Between two CPU air tunnels in a server lies a bank of memory. One piece is to form the tunnels' inner sides and the front of the bank. Datum in mm: x across, y back from the fans, z up from the board.

- Heat sinks end at x = 81.5 and start again at x = 152.5. Memory fills x = 88 to 146 from y = 38.
- The roofs' underside is at z = 74.5. Their front part ends on the line (83, 35) to (151, 17). The right roof is cut away behind y = 150 next to this piece.
- A memory cover fits between the sides, with flanges at z = 25 to 37. Its upright baffle rises from z = 37 just behind that line.
- Parts 6 high stand on the board up to y = 55 at the left side and y = 35 at the right.
- Some air must enter the bank low down.
- A fitter must be able to open a cable way 40 wide and 25 high in the front, by hand.
- 200 Pa, 60 °C, UL 94 V-0. We need 20,000 a year.

One strip of 0.5 mm V-0 polycarbonate film wraps round the bank: a slanting front with a side folded back from each end. It is die-cut in one stroke and folded warm.

The sides stand at x = 83 and 151, 1.25 mm off the heat sinks. They reach the board at the back and step up to z = 8 over the parts in front. Flanges 12 mm wide turn out under the roofs for welding; the right one stops at y = 150 with its roof. Holes of 4 mm in sides and flanges take jig pins.

The front rises to z = 43, so it overlaps the baffle by about 5 mm. Its lower edge, 8 to 15 mm up, lets air in.

For cables, five strips 10 mm wide are slit from below, with break lines at z = 18 and 28. Each hangs on a 3 mm neck that twists off at about 35 MPa × 3 × 0.5² / 2 = 13 N·mm. The slits run in from the edge, so they leave no waste to strip.

CAD program (CadQuery, mm):

```python
"""Centre wall. The inner walls of both tunnels, wrapped round the front of the centre memory bank."""

from math import acos, degrees, hypot, radians, tan
import cadquery as cq

FILM = 0.5
FOLD_R = FILM  # inside; heat-set over a form in place of a scored crease, which no die here makes
CORNER_R = 0.8  # on the corners that no fold touches
RELIEF = 3  # beside a fold that ends at a corner
LAP = 12  # width of the welded flanges
INDEX_D, INDEX_YS = 4, (85, 165)  # index holes for the pins of the welding jigs
LENGTH, HEIGHT = 176, 75
TUNNEL_W, CENTRE_W = 83, 68
X1 = TUNNEL_W
X2 = TUNNEL_W + CENTRE_W
DECK_Z = HEIGHT - FILM / 2
LAP_Z = DECK_Z - FILM
STEP_Z, STEP_LEFT_Y = 8, 59  # the walls step up over the parts at the front of the board
STEP_RIGHT_Y = 39
BRIDGE_LEFT_Y, BRIDGE_RIGHT_Y = 35, 17
NOTCH_Y = LENGTH - 26
COVER_Z = 37
FRONT_TOP, FRONT_STEP, FRONT_NOTCH_W, FRONT_NOTCH_Z = 43, 10, 4, 15
STRIPS, STRIP_W, STRIP_FROM, STRIP_LOW, BREAK_ZS = 5, 10, 12, 10, (18, 28)
NECK = 3  # each strip is slit free of its neighbours, and is twisted off at this neck on either break line
SLIT = 0.1  # the gape that a single cutting rule leaves, without a slug

COVER_INDEX = [(y, COVER_Z - LAP / 2) for y in INDEX_YS]  # through each wall and the lap of its cover; they set the cover's height
BRIDGE_DY = BRIDGE_RIGHT_Y - BRIDGE_LEFT_Y
FRONT = cq.Plane(origin=(X1, BRIDGE_LEFT_Y, 0), xDir=(CENTRE_W, BRIDGE_DY, 0), normal=(BRIDGE_DY, -CENTRE_W, 0))
FRONT_L = hypot(CENTRE_W, BRIDGE_DY)
LEFT_ANGLE = degrees(acos(-BRIDGE_DY / FRONT_L))  # the turns from the front into the walls
RIGHT_ANGLE = 180 - LEFT_ANGLE
RADIUS = FOLD_R + FILM / 2  # of a fold, at the middle of the film


def set_back(angle):
    """The distance from the corner of two panels to where their fold begins."""
    return RADIUS * tan(radians(angle / 2))


def panel(plane, outline, corners, holes=()):
    """A flat panel with film on both sides of the plane, and round corners inside the box `corners`."""
    (x0, y0), (x1, y1) = corners
    face = (
        cq.Sketch()
        .polygon([*outline, outline[0]])
        .vertices(cq.selectors.BoxSelector((x0, y0, -1), (x1, y1, 1)))
        .fillet(CORNER_R)
        .reset()
    )
    if holes:
        face = face.push(holes).circle(INDEX_D / 2, mode="s").reset()
    return cq.Workplane(plane).workplane(offset=-FILM / 2).placeSketch(face).extrude(FILM)


def fold(middle, way, inside, length, angle):
    """A round fold that leaves a panel along `way` and turns towards `inside`."""
    return (
        cq.Workplane(cq.Plane(origin=middle, xDir=inside, normal=way))
        .rect(FILM, length)
        .revolve(angle, (RADIUS, 0, 0), (RADIUS, 1, 0))
    )


def side(x, y, step, angle):
    """A wall that runs with the air, from its fold at the front to the fold of its lap."""
    start, top = y + set_back(angle), LAP_Z - set_back(90)
    return panel(
        cq.Plane.named("YZ", origin=(x, 0, 0)),
        [(start, STEP_Z), (step, STEP_Z), (step, 0), (LENGTH, 0), (LENGTH, top), (start, top)],
        ((y + RELIEF, -1), (LENGTH + 1, STEP_Z + 1)),
        COVER_INDEX,
    )


def lap(x, way, start, end, index_ys):
    """The welded flange on top of a wall, with its fold; `way` is its direction along x."""
    root, tip = x + way * set_back(90), x + way * LAP
    low, high = sorted((root, tip))
    flange = panel(
        cq.Plane.named("XY", origin=(0, 0, LAP_Z)),
        [(low, start), (high, start), (high, end), (low, end)],
        ((tip - 1, start - 1), (tip + 1, end + 1)),
        [(x + way * LAP / 2, y) for y in index_ys],
    )
    middle = (x, (start + end) / 2, LAP_Z - set_back(90))
    return flange.union(fold(middle, (0, 0, 1), (way, 0, 0), end - start, 90))


notch, width = FRONT_L - FRONT_NOTCH_W, STRIPS * STRIP_W
front_from, front_to = set_back(LEFT_ANGLE), FRONT_L - set_back(RIGHT_ANGLE)
front = panel(
    FRONT,
    [(front_from, STEP_Z), (FRONT_STEP, STEP_Z), (FRONT_STEP, STRIP_LOW), (notch, STRIP_LOW),
     (notch, FRONT_NOTCH_Z), (front_to, FRONT_NOTCH_Z), (front_to, FRONT_TOP), (front_from, FRONT_TOP)],
    ((FRONT_STEP - 1, STEP_Z - 1), (notch + 1, FRONT_NOTCH_Z + 1)),
)
left_fold = fold(FRONT.toWorldCoords((front_from, (STEP_Z + FRONT_TOP) / 2)),
                 FRONT.xDir * -1, FRONT.zDir * -1, FRONT_TOP - STEP_Z, LEFT_ANGLE)
right_fold = fold(FRONT.toWorldCoords((front_to, (FRONT_NOTCH_Z + FRONT_TOP) / 2)),
                  FRONT.xDir, FRONT.zDir * -1, FRONT_TOP - FRONT_NOTCH_Z, RIGHT_ANGLE)
left = side(X1, BRIDGE_LEFT_Y, STEP_LEFT_Y, LEFT_ANGLE)
right = side(X2, BRIDGE_RIGHT_Y, STEP_RIGHT_Y, RIGHT_ANGLE)
left_lap = lap(X1, -1, BRIDGE_LEFT_Y + RELIEF, LENGTH, INDEX_YS)
right_lap = lap(X2, 1, BRIDGE_RIGHT_Y + RELIEF, NOTCH_Y, INDEX_YS[:1])
wall = (
    front.union(left_fold).union(right_fold)
    .union(left).union(right)
    .union(left_lap).union(right_lap)
)

slit_xs = [STRIP_FROM + i * STRIP_W for i in range(STRIPS + 1)]
slits = (
    cq.Sketch()
    .push([(x, max(BREAK_ZS) / 2) for x in slit_xs])
    .rect(SLIT, max(BREAK_ZS))
    .reset()
    .push([(x, z) for x in slit_xs for z in BREAK_ZS])
    .rect(STRIP_W - NECK, SLIT)
    .reset()
    .push([(STRIP_FROM + width / 2, FRONT_TOP / 2)])
    .rect(width + SLIT, FRONT_TOP, mode="i")
    .reset()
    .clean()
)
wall = wall.cut(cq.Workplane(FRONT).workplane(offset=-FILM).placeSketch(slits).extrude(2 * FILM))

result = wall
```
